The rotating core of an optical encoder sits on the tail of a motor shaft and carries the code disc and a turn-counting magnet.

z runs rearward from the large end of the shaft's taper, in mm.
- Shaft: taper 1 : 10, 9 in diameter at z 0, ending at z 11, with an M3 thread in its end.
- Two bearings, bore 12, width 5, inner rings 14.9 over, with a 0.2 shim between them: z 4.7 to 14.9. Bonded on.
- Glass disc, bore 12, 1 thick, its front face at z 20; bonded. Its tracks begin at radius 15.5.
- A fixed lamp tower ahead of the disc comes in to radius 12.4.
- Ring magnet, magnetised across, 14 × 8 × 2, lies on the disc.
- A circuit board at z 24 has a 6.2 hole on the axis, for the screw and its key.
- No slip or play on the shaft; 6000 rpm; must come off for service. 8,000 a year.

Everything here must run true to the taper, so I turn the spindle from bar, with socket and bearing journal cut in one chucking. Stainless 303 needs no plating on close fits, and being nearly non-magnetic it does not short the counting magnet's field.

The socket starts at z 2, 8.8 wide and 10.5 deep, so the shaft's end never bottoms in it. An M3 screw through the middle draws the taper tight. At 1.3 kN of pull and a friction of 0.15 it holds about 4 N m, with no key and no play. The screw's head sinks into a 5.8 counterbore, over a 3.5 mm floor.

At 2.9° a side the taper stays stuck once the screw is out, and takes about 0.65 kN to free, which must not go through the bearings or the glass. A plain 3.4 hole in the floor would give a puller no hold, so the hole is an M4 thread, whose 3.3 core the M3 screw still passes. For service an M4 × 20 screw jacks the spindle off against a 2 × 10 pin dropped into the shaft's M3 hole, which is drilled 9.5 deep.

The journal is 11.98, which leaves 0.02 for the bonding compound. A 14.5 shoulder stops the bearings while staying inside their 14.9 rings. The disc bonds to a flange 22 across and 2 thick, clear of both tower and tracks, and centres on an 11.96 seat. A 7.96 nose centres the magnet. The spindle ends at z 23, 1 mm short of the board.

The model, in OpenSCAD:

```openscad
// Encoder spindle. Its screw draws it onto the shaft's taper, which then holds 4 N m.
//
// The solid's z = 0 is the socket's mouth, 2 behind the large end of the shaft's taper.
// Constants that end in _Z are stations along the motor, where that large end lies at 240.

$fn = 96;

eps = 0.01;

COVER_Z = 242.5;
LEAD = 0.5;  // lead-in chamfer on bores, spigots and shaft steps
SLIP = 0.04;  // comes off a spigot
BOND = 0.02;  // play in a seat that takes retaining compound
JACK_THREAD = 4;  // M4 through the floor, drawn at its full diameter: it jacks the spindle off, and the M3 screw passes its core
COVER_SPIGOT = [72, 4.5, 1.5];
ENCODER_BEARING = [12, 21, 5, 14.9];  // 6801
SHIM = [12.1, 14.5, 0.2];  // parts the two inner rings, so that the outer rings are bonded in under preload
TAIL_Z = 240;
TAPER_D = 9;
TAPER_L = 11;
TAPER = 0.1;
COUPLING_T = 0.3;
COUPLING_Z = COVER_Z + COVER_SPIGOT[1];
BASE_Z = COUPLING_Z + COUPLING_T;
SPINDLE_Z = TAIL_Z + 2;
SOCKET_DEPTH = TAPER_L - 0.5;
SPINDLE_SCREW_Z = 256;
SPINDLE_COUNTERBORE = 5.8;
BASE_SHOULDER = -2.6;
CODE_BORE = 12;
CODE_T = 1;
CODE_Z = 260;
SPINDLE_FLANGE = [22, 2];
COUNT_MAGNET = [14, 8, 2];

function taper_radius(z) = (TAPER_D - TAPER * (z - TAIL_Z)) / 2;

// The contour of a stepped shaft, with a chamfer on the larger step at each shoulder.
function stepped(start, steps) =
    let (last = steps[len(steps) - 1])
    [
        [steps[0][0] / 2 - LEAD, start],
        [steps[0][0] / 2, start + LEAD],
        for (k = [0 : len(steps) - 2])
            let (
                this = steps[k][0],
                z = steps[k][1],
                following = steps[k + 1][0],
                edge = min(LEAD, abs(following - this) / 2)
            )
            each following > this
                ? [[this / 2, z], [following / 2 - edge, z], [following / 2, z + edge]]
                : [[this / 2, z - edge], [this / 2 - edge, z], [following / 2, z]],
        [last[0] / 2, last[1] - LEAD],
        [last[0] / 2 - LEAD, last[1]]
    ];

BASE_BEARINGS = [for (k = [0, 1]) BASE_Z + BASE_SHOULDER + k * (ENCODER_BEARING[2] + SHIM[2])];
// [diameter, z of the step's end]
SPINDLE_STEPS = [
    [ENCODER_BEARING[0] - BOND, BASE_BEARINGS[1] + ENCODER_BEARING[2] - SPINDLE_Z],
    [SHIM[1], CODE_Z - SPINDLE_FLANGE[1] - SPINDLE_Z],
    [SPINDLE_FLANGE[0], CODE_Z - SPINDLE_Z],
    [CODE_BORE - SLIP, CODE_Z + CODE_T - SPINDLE_Z],
    [COUNT_MAGNET[1] - SLIP, CODE_Z + CODE_T + COUNT_MAGNET[2] - SPINDLE_Z]
];
// From the socket's floor to its mouth
SOCKET_CONTOUR = [
    [taper_radius(SPINDLE_Z + SOCKET_DEPTH), SOCKET_DEPTH],
    [taper_radius(SPINDLE_Z + 0.3), 0.3],
    [taper_radius(SPINDLE_Z) + 0.3, 0]
];

length = SPINDLE_STEPS[len(SPINDLE_STEPS) - 1][1];
counterbore_floor = SPINDLE_SCREW_Z - SPINDLE_Z;

module spindle() {
    difference() {
        rotate_extrude()
            polygon(concat(
                stepped(0, SPINDLE_STEPS),
                [[0, length], [0, SOCKET_DEPTH]],
                SOCKET_CONTOUR
            ));
        translate([0, 0, SOCKET_DEPTH - 1])
            cylinder(d = JACK_THREAD, h = length - SOCKET_DEPTH + 2);
        translate([0, 0, counterbore_floor])
            cylinder(d = SPINDLE_COUNTERBORE, h = length - counterbore_floor + eps);
    }
}

spindle();
```
